A torsion bar keeps a press brake's ram level. It acts on the ram through two links, 2160 mm apart. This part holds a link's lower pin behind the ram.

Datum: the pin's axis.

- Ram: S355 plate; its rear face is 87.2 mm in front of the pin.
- Pin: 40 mm, in a bronze bush 44 mm outside and 38 long.
- Link: a fork, 44 mm wide inside, nearly upright, swinging by up to 4 degrees. It must not rub on this part, even with the errors of plate and welding.
- Load: full force, 1005 kN, 0.21 m off centre gives 1005 x 0.21 / 2.16 = 98 kN, up on one side and down on the other.
- Life: 2 million strokes.
- Both pins must lie at one height, or the ram hangs askew.

Make 600 a year.

This is a short bracket that carries 98 kN at 87 mm from its root. I flame-cut it from S355 plate and weld it to the ram.

It tapers with the bending moment, from 170 mm at the ram to a rounded nose. At the root 98,000 x 87.2 / (38.1 x 170² / 6) makes 47 N/mm2, low enough for a joint that is welded through: it bears about 70 for 2 million strokes, but the root of plain fillet welds only about 36. A square edge would allow only the fillets, which fall 11 N/mm2 short. So the edge at the ram is bevelled from both sides, 18 mm deep at 45 degrees, for a K seam. The 2 mm left between the bevels are gouged out before the second side is welded. The nose keeps 23 mm outside the bush. Even half the force on that lip makes only 49,000 / (23 x 38.1) = 56 N/mm2.

The plate is 38.1 mm thick and stays as rolled. It supports the bush over its full length, where the pin presses with 98,000 / (40 x 38) = 64 N/mm2. In the 44 mm fork it leaves almost 3 mm a side, which takes up the errors of plate and welding.

The 44 mm hole is bored after welding and stress relief, at both ends of the ram in one setting. Bored before, the two would not stay at one height.

CAD program (CadQuery, mm):

```python
"""Ram lug."""

import math
import cadquery as cq

BEND_Y = 1390  # the bend line
STROKE = 160
RAM_T = 50.8
RAM_BACK = BEND_Y - RAM_T / 2
BAR_Y = 1030
ARM_R = 260
ARM_T = 38.1
PIN_D = 40
LINK_BUSH_D = PIN_D + 4
WELD_BEVEL = 18  # on both sides of the root edge, for a K seam that is welded through
ARM_ANGLE = math.degrees(math.asin(STROKE / 2 / ARM_R))
PIN_Y = BAR_Y + ARM_R * math.cos(math.radians(ARM_ANGLE))


def make_ram_lug():
    reach = RAM_BACK - PIN_Y
    return (
        cq.Workplane("YZ")
        .polyline([(reach, -85), (reach, 85), (-45, 38), (-45, -38)])
        .close()
        .extrude(ARM_T / 2, both=True)
        .edges("|X")
        .edges("<Y")
        .fillet(40)
        .faces(">Y")
        .edges("|Z")
        .chamfer(WELD_BEVEL)
        .faces(">X")
        .workplane(origin=(0, 0, 0))
        .hole(LINK_BUSH_D)
    )


result = make_ram_lug()
```
